- Two of these hold up a connector panel over a motor on a robot's outer arm; the cable conduit hangs on the panel.
- Datum: the frame's top face, the arm's centre plane (y = 0) and the bracket's own middle (x = 0).
- Frame: M4 threads at x ±8, y 45.
- Panel: its underside is at z 172.3, with M4 screws from above at x ±8, y 23. There is no access for a spanner below it.
- Under the panel: the conduit gland's nut, 43 mm across, is centred at y 0, 30 mm to one side of the bracket's middle. On the other side, one of the two brackets has an air fitting's nut, 16.2 mm over its corners, centred at y 18, 24 mm from the middle.
- Beside the foot, on the side away from the gland: a motor's plate, 5 mm thick, reaches to y 43.5. Its edge is 17.8 mm from the bracket's middle, and comes up to 2 mm nearer when its belt is tensioned.
- Motor below: reaches to y 30. The cover's wall is at y 41 near the top and y 52 near the foot.
- One of the two also carries a board on four standoffs at x ±9, z 83 and 133.
- Load: about 10 N sideways at the top of each, when the arm accelerates.
- 800 a year.

The frame's screws lie outside the motor and the panel's lie inside, so the bracket is a Z: foot outward, leg up past the motor, tab inward. Laser-cut 3 mm S235 with two bends makes it, zinc plated.

The leg's inner face is at y 32, 2 mm off the motor, and its outer face at 35 stays clear of the cover. At 30 mm wide it bends with 10 × 172 / 45 = 38 MPa at the foot, even without help from the panel.

The tab has 5.4 mm holes for clinch nuts, because nobody can hold a nut under the panel. The four 4.2 mm standoff holes are in every piece. Only one side uses them, but there is one part to cut and stock, and it fits either side when turned round.

The model, in build123d:

```python
"""Conduit bracket."""

import math
from collections import namedtuple
from build123d import *

Holes = namedtuple("Holes", "at way d depth kind")  # kind: drill, flat, ream, sink, tap (blind) or thread (through)
PITCH = {3: 0.5, 4: 0.7, 5: 0.8, 6: 1.0, 8: 1.25}
CLEAR = {3: 3.4, 4: 4.5, 5: 5.5, 8: 9.0}
CLINCH_HOLE = {3: 4.2, 4: 5.4}


def grid(xs, half):
    return [(x, y) for x in xs for y in (-half, half)]


def from_top(spots, z, d, depth, kind="drill"):
    return Holes([(x, y, z) for x, y in spots], (0, 0, -1), d, depth, kind)


STANDOFF_HOLE = 4.2
SINK_D = 6.8
FRAME_TOP = 66
COVER_WALL = 2.5
ROOF_Z = 244
USER_PANEL_T = 3
USER_PANEL_Z = ROOF_Z - COVER_WALL - USER_PANEL_T - 0.2
BRACKET_W = 30
BRACKET_H = USER_PANEL_Z - FRAME_TOP
BRACKET_T = 3
BRACKET_BEND = 2.5
BRACKET_LEG, BRACKET_TOE, BRACKET_TAB = 32, 50.5, 16
BRACKET_SCREWS, BRACKET_FOOT_Y, BRACKET_TAB_Y = (-8, 8), 45, 23
BRAKE_BOARD_Z = 108
BRAKE_BOARD_SPOTS = grid((-9, 9), 25)
BRACKET_TAB_HOLES = from_top([(x, BRACKET_TAB_Y) for x in BRACKET_SCREWS], BRACKET_H, CLINCH_HOLE[4], BRACKET_T)
ON_FLOOR = (Align.CENTER, Align.CENTER, Align.MIN)


def disc(d, low, high, spots=((0, 0),), mode=Mode.ADD):
    with Locations(*[(x, y, low) for x, y in spots]):
        Cylinder(d / 2, high - low, align=ON_FLOOR, mode=mode)


def bore(d, low, high, spots=((0, 0),)):
    disc(d, low, high, spots, Mode.SUBTRACT)


def drill(*groups):
    for holes in groups:
        with Locations(*[Plane(spot, z_dir=holes.way) for spot in holes.at]):
            Cylinder(holes.d / 2, holes.depth, align=ON_FLOOR, mode=Mode.SUBTRACT)
            if holes.kind == "tap":
                Cylinder((holes.d - PITCH[holes.d]) / 2, holes.depth + 3 * PITCH[holes.d], align=ON_FLOOR, mode=Mode.SUBTRACT)
            if holes.kind == "sink":
                Cone(SINK_D / 2, holes.d / 2, (SINK_D - holes.d) / 2, align=ON_FLOOR, mode=Mode.SUBTRACT)


inner, outer, top = BRACKET_LEG, BRACKET_LEG + BRACKET_T, BRACKET_H
with BuildPart() as bracket:
    with BuildSketch(Plane.YZ) as section:
        Polygon((inner, 0), (BRACKET_TOE, 0), (BRACKET_TOE, BRACKET_T), (outer, BRACKET_T), (outer, top), (BRACKET_TAB, top), (BRACKET_TAB, top - BRACKET_T), (inner, top - BRACKET_T), align=None)
        for radius, corners in ((BRACKET_BEND, [(outer, BRACKET_T), (inner, top - BRACKET_T)]), (BRACKET_BEND + BRACKET_T, [(inner, 0), (outer, top)])):
            fillet([corner for corner in section.vertices() if any(math.dist((corner.X, corner.Y), spot) < 0.01 for spot in corners)], radius)
    extrude(amount=BRACKET_W / 2, both=True)
    bore(CLEAR[4], 0, BRACKET_T, [(x, BRACKET_FOOT_Y) for x in BRACKET_SCREWS])
    drill(BRACKET_TAB_HOLES, Holes([(x, inner, BRAKE_BOARD_Z + z) for x, z in BRAKE_BOARD_SPOTS], (0, 1, 0), STANDOFF_HOLE, BRACKET_T, "drill"))

result = bracket.part
```
